In our cup dispenser, four geared scrolls part the lowest paper cup from a stack. I need the plate that carries the mechanism. Cups 90 mm across fall through its centre, which is the datum; its top is z = 0.

- Ring gear: 104 teeth, module 1, lies on top, with a 99.7 mm hub reaching 5.5 mm down
- Scrolls: 18 teeth, at radius 61, at 45, 135, 225 and 315°, on shoulder screws with M5 threads
- Motor: below, at x = 70, pilot 12 mm, four M3 threads on a 22 mm circle, 1.2 N m peak
- Three pillars with M4 studs: radius 86, at 60, 180 and 300°, clamping the plate to a steel shelf
- Sensors: one M3 screw each, at (54.1, -20.8) and (72.7, 37.3)
- Leads: 16 mm grommet at (79, -34)

A cover of 216 mm inside diameter goes over it. The stack weighs 7 N. 300 a year.

The gears mesh properly only if every axis is true to the ring gear's centre. The plate is therefore one flat piece of 6061: laser cut, with the central bore then milled to 100 mm. That bore locates the drill jig, so the holes for axes and screws are placed from the surface in which the ring turns.

The bore is itself the ring's bearing, with 0.3 mm of play for the 99.7 mm hub. A thickness of 6 mm takes the hub's 5.5 mm in full. It also gives the scrolls' M5 screws a thread in the plate.

The motor's pilot hole is reamed to 12 mm to fix the pinion's distance. Its four screws are countersunk, since the pinion turns just above them. The pillars' studs pass through 4.5 mm holes.

At 204 mm across, the plate leaves 6 mm all round inside the cover.

The part in FreeCAD (millimetres):

```python
"""Dropper base. Here z = 0 is its underside; its top, the brief's z = 0, lies at z = 6."""

import FreeCAD as App
import Part
from FreeCAD import Vector
import math

CUP_D = 90
CUP_WALL_D = 85
LEAD_HOLE = 16
DROPPER_R, DROPPER_T, OUTLET_D = 102, 6, 100
PILLAR_R = 86
MODULE = 1
RING_TEETH = 104
SCROLL_TEETH = 18
PINION_TEETH = 36
SCROLL_AT, PINION_AT = (MODULE * (RING_TEETH + teeth) / 2 for teeth in (SCROLL_TEETH, PINION_TEETH))
SCROLL_CORE, SCROLL_FLIGHT = SCROLL_AT - CUP_D / 2 - 0.5, SCROLL_AT - CUP_WALL_D / 2 - 0.4  # the core clears the rims, the flights reach in between them
DROP_PILOT = 12
DROP_BOLT_R = 11
DROPPER_LEAD = (79, -34)
INDEX_BEAM, INDEX_BACK = (SCROLL_CORE + SCROLL_FLIGHT) / 2, 25  # one sensor looks past a scroll's core, through the way of its wedge
SINK_D = 5.8
SINK_LAND = 0.3
CLEAR = {3: 3.4, 4: 4.5, 5: 5.5, 6: 6.6, 8: 9, 12: 13.5}


def polar(r, angle):
    a = math.radians(angle)
    return Vector(r * math.cos(a), r * math.sin(a), 0)


def circle_of(r, count, start=0):
    return [polar(r, start + k * 360 / count) for k in range(count)]


def bore(d, place):
    """A cutter right through the plate."""
    return Part.makeCylinder(d / 2, DROPPER_T + 2, place - Vector(0, 0, 1))


def countersink(d, sink, place):
    """A 90 degree cone, sink wide at the plate's top, that runs on 1 mm above it."""
    depth = (sink - d) / 2
    return Part.makeCone(d / 2, sink / 2 + 1, depth + 1, place + Vector(0, 0, DROPPER_T - depth))


SCROLLS, PILLARS = circle_of(SCROLL_AT, 4, 45), circle_of(PILLAR_R, 3, 60)

MOTOR = Vector(PINION_AT, 0, 0)
MOTOR_BOLTS = [MOTOR + p for p in circle_of(DROP_BOLT_R, 4, 45)]
SENSORS = (polar(58, -21), SCROLLS[0] + polar(INDEX_BEAM, 45) + polar(INDEX_BACK, -45))  # one sees the lowest cup, the other a wedge's end, from which the motor's encoder counts to the place of rest

holes = [bore(OUTLET_D, Vector(0, 0, 0)), bore(LEAD_HOLE, Vector(*DROPPER_LEAD, 0))]
for p in MOTOR_BOLTS:
    holes += [bore(CLEAR[3], p), countersink(CLEAR[3], SINK_D + 2 * SINK_LAND, p)]
holes.append(bore(DROP_PILOT, MOTOR))
holes += [bore(CLEAR[4], p) for p in PILLARS]
# threads, at their full size
holes += [bore(d, p) for d, places in ((5, SCROLLS), (3, SENSORS)) for p in places]

result = Part.makeCylinder(DROPPER_R, DROPPER_T).cut(holes)
Part.show(result)
```
